A toy robot's boot holds a motor and gears in a split case. This is the half that closes it.

Datum: the wheel axle at the joint face; x to the rear, y up, z away from the other half. In the boot the case is tipped 5 degrees about the axle, its motor end up.

- Axle: 2 mm, turning at up to 140 rpm, 12 mm above the floor; 23 N at this half when the toy is pressed.
- Gear pin: 2 x 16 mm, fixed, at (-2.3, 11), half its length on each side. Its gear has 9.3 mm radius.
- The hubs of the gears on axle and pin end at z = 6.5.
- Motor: 20.1 mm can, 15.1 over flats, lying along x from -14 to -39; 6.1 mm bosses at its ends, a 5.4 mm pinion that reaches x = -5, and 2 mm wide tags out to x = -42, at z = 6.6 and -6.6.
- Other half: pilot bosses for 2.2 x 6.5 screws at (-18, 11.8) and (13.5, -1), with 4.2 mm spigots 1 mm high.
- Wheel: its hub starts at z = 9.2, its web at 9.7.
- Leg link, on this side in the right boot only: a steel eye of 4.1 mm radius at (-1.5, 16.9), from z = 9.15.
- Boot: 3.1 mm sockets at (-22, 0) and (-34, 0), open at z = 11.55, 4.6 deep. A level rib of the boot rests on top of the rear screw ear.
- One 0.9 mm wire must be held at (-35, 8), z = 9.4.

The lid is bearing, motor mount and boot mount in one. Nylon is tough and runs well on a greased steel axle, so PA6 needs no bushes: the axle turns in a moulded 2.15 mm bore.

Two round lobes have 9.7 mm inside radius at the joint, narrow with their draft, and still leave about 0.3 mm round the gear. With a 1.2 mm wall they come to 10.9 mm, which keeps the case 1.1 mm off the floor. The end wall lies between z = 7.0 and 8.2. Round faces stand 0.4 mm in from it and leave the hubs 0.1 mm of end play, so that only the hubs can rub.

The gear pin ends at z = 8, inside the wall, so a 4.4 mm boss closes its bore at 8.9, still 0.8 mm from the wheel's web and 0.25 mm from the leg link, which overlaps its edge. The motor lies in a bed that fits its flats, which stop it from turning.

Screw ears 2.6 mm thick join the case at their full 6.6 mm width. Two 3 mm stubs reach z = 14.6 to locate the case in the boot, and a slotted clip holds the wire. Its slot is 0.7 mm wide, so that it squeezes the 0.9 mm wire's soft insulation by 0.2 mm; a slot of 1.0 mm would leave the wire 0.1 mm loose.

CAD program (FreeCAD, mm):

```python
"""Gearcase lid."""

import math
import FreeCAD as App
import Part
from FreeCAD import Vector

RIB = 1.2  # the wall round the gears, and half the clip's length
DRAFT = 1
RIB_DRAFT = 0.6
SCREW_D, SCREW_HEAD, SCREW_BOSS = 2.2, 4.2, 4.6  # pan-head tapping screws
SPIGOT = 1  # each boss enters the other half by so much
SEAT = 2.6  # screw heads lie so far from the parting
MODULE = 0.5
SMALL_TEETH = 9
LARGE_TEETH = 36
CENTRES = MODULE * (SMALL_TEETH + LARGE_TEETH) / 2
COUNTER_ANGLE = 102
COUNTER = (CENTRES * math.cos(math.radians(COUNTER_ANGLE)), CENTRES * math.sin(math.radians(COUNTER_ANGLE)))
GEARBOX_TILT = 5
SHAFT_D, RUN_BORE, GEAR_PIN_L, GEAR_HUB_D = 2, 2.2, 16, 4.4
CASE_OUT, CASE_WALL, CASE_R = 8.2, 1.4, 10.9
CASE_IN = CASE_OUT - RIB
GEAR_END = CASE_IN - 0.5  # room for the stubs of the gears' gates; only their hubs meet the case, at its thrust faces
CASE_SCREWS, CASE_EAR_D = ((-18, 11.8), (13.5, -1)), 6.6
CLIP_X, CLIP_Y, CLIP_Z = -35, 8, 9.4  # where the clip's slot takes the motor's wire
CASE_STUBS, CASE_STUB_D, CASE_STUB_TOP = ((-22, 0), (-34, 0)), 3, 14.6
MOTOR_X = -14
MOTOR_D = 20.1
MOTOR_FLATS = 15.1
MOTOR_L = 25
MOTOR_BOSS = 6.1
WIRE_D, WIRE_GRIP = 0.9, 0.2  # the clip's slot is so much narrower than the wire


def tan(degrees):
    return math.tan(math.radians(degrees))


def rect(x0, x1, y0, y1, z):
    return Part.makePolygon([Vector(x0, y0, z), Vector(x1, y0, z), Vector(x1, y1, z), Vector(x0, y1, z), Vector(x0, y0, z)])


def prism(x0, x1, y0, y1, z0, z1, draft):
    """A block from z0 up to z1; it narrows on its way by the draft."""
    by = (z1 - z0) * tan(draft)
    return Part.makeLoft([rect(x0, x1, y0, y1, z0), rect(x0 + by, x1 - by, y0 + by, y1 - by, z1)], True, True)


def peg(at, d, z0, z1, draft=0):
    """A round pin of d at z0, drafted like a prism, or widening if the draft is negative."""
    base, length = Vector(at[0], at[1], z0), z1 - z0
    if draft:
        return Part.makeCone(d / 2, d / 2 - length * tan(draft), length, base)
    return Part.makeCylinder(d / 2, length, base)


def rod(d, x0, x1):
    """A cylinder on the motor's axis."""
    return Part.makeCylinder(d / 2, x1 - x0, Vector(x1, 0, 0), Vector(-1, 0, 0))


def motor_bed(grow, x0, x1):
    """The can's section, grown, with drafted flats and ends."""
    half = MOTOR_FLATS / 2 + grow + 0.06
    flats = prism(x0, x1, -half, half, -0.3 if grow < CASE_WALL else 0, 14, RIB_DRAFT)
    return rod(MOTOR_D + 2 * grow, x0 - 1, x1 + 1).common(flats)


def gear_room(inset):
    """The lobes round the two shafts, and the throat for the pinion."""
    start, top = -0.3 if inset else 0, CASE_OUT - inset
    throat = prism(MOTOR_X + (1.1 + inset / 4 if inset else -1), -2, -6 + inset, 8.5 - inset, start, top, DRAFT)
    lobes = [peg(at, 2 * (CASE_R - inset), start, top, DRAFT) for at in ((0, 0), COUNTER)]
    return lobes[0].fuse([lobes[1], throat]).removeSplitter()


def case_openings():
    """For the motor's two bosses and its tags."""
    x = MOTOR_X - MOTOR_L - 4
    corners = ((-8, -1.8), (-8, 1.8), (0, 3.6), (8, 1.8), (8, -1.8), (0, -3.6), (-8, -1.8))
    tags = Part.Face(Part.makePolygon([Vector(x, y, z) for z, y in corners]))
    return [rod(MOTOR_BOSS + 0.1, MOTOR_X - 1, MOTOR_X + 3), tags.extrude(Vector(5, 0, 0))]


def slot(length, r, z):
    """A slot's outline along X, its first centre on the Z axis."""
    return Part.Wire([
        Part.Arc(Vector(0, r, z), Vector(-r, 0, z), Vector(0, -r, z)).toShape(),
        Part.LineSegment(Vector(0, -r, z), Vector(length, -r, z)).toShape(),
        Part.Arc(Vector(length, -r, z), Vector(length + r, 0, z), Vector(length, r, z)).toShape(),
        Part.LineSegment(Vector(length, r, z), Vector(0, r, z)).toShape(),
    ])


def case_ears(d, top):
    """They run into the case at their full width: the front one down into the motor's bed, the rear one level under the boot's rib"""
    ears = []
    for at, toward in zip(CASE_SCREWS, (180 + GEARBOX_TILT, -90)[::-1] if False else (-90, 180 + GEARBOX_TILT)):
        ear = Part.makeLoft([slot(d, d / 2, 0), slot(d, d / 2 - top * tan(DRAFT), top)], True, True)
        ear.Placement = App.Placement(Vector(at[0], at[1], 0), App.Rotation(Vector(0, 0, 1), toward))
        ears.append(ear)
    return ears


back = MOTOR_X - MOTOR_L - 0.15

clip = prism(CLIP_X - RIB, CLIP_X + RIB, CLIP_Y - 2.2, CLIP_Y + 2, 0, CLIP_Z + 1.4, RIB_DRAFT)
wire_w = WIRE_D - WIRE_GRIP
clip = clip.cut(Part.makeBox(4, wire_w, 14 - (CLIP_Z - 0.6), Vector(CLIP_X - 2, CLIP_Y - wire_w / 2, CLIP_Z - 0.6)))

case = gear_room(0)
case = case.fuse(motor_bed(CASE_WALL, back - CASE_WALL, MOTOR_X + CASE_WALL)).removeSplitter()
case = case.fuse(case_ears(CASE_EAR_D, SEAT)).removeSplitter()
case = case.fuse([peg(at, CASE_STUB_D, 10.5, CASE_STUB_TOP, RIB_DRAFT) for at in CASE_STUBS])
case = case.fuse(peg(COUNTER, GEAR_HUB_D, CASE_IN, GEAR_PIN_L / 2 + 0.9, DRAFT))  # the floor of the gear pin's bore
case = case.fuse(clip).removeSplitter()
case = case.cut([gear_room(RIB), motor_bed(0.05, back, MOTOR_X + 0.12)])
case = case.cut(case_openings())
case = case.fuse([peg(at, GEAR_HUB_D, GEAR_END + 0.1, CASE_IN + 0.5) for at in ((0, 0), COUNTER)]).removeSplitter()  # thrust faces
case = case.cut([peg((0, 0), RUN_BORE - 0.05, 0, 10), peg(COUNTER, SHAFT_D + 0.02, 0, GEAR_PIN_L / 2 + 0.1)])
case = case.cut([peg(at, SCREW_HEAD + 0.6, SEAT, 50, -RIB_DRAFT) for at in CASE_SCREWS])
case = case.cut([peg(at, SCREW_BOSS - 0.2, -0.5, SPIGOT, 2) for at in CASE_SCREWS])
case = case.cut([peg(at, SCREW_D + 0.3, 0, SEAT + 1) for at in CASE_SCREWS])

result = case.removeSplitter()
Part.show(result)
```
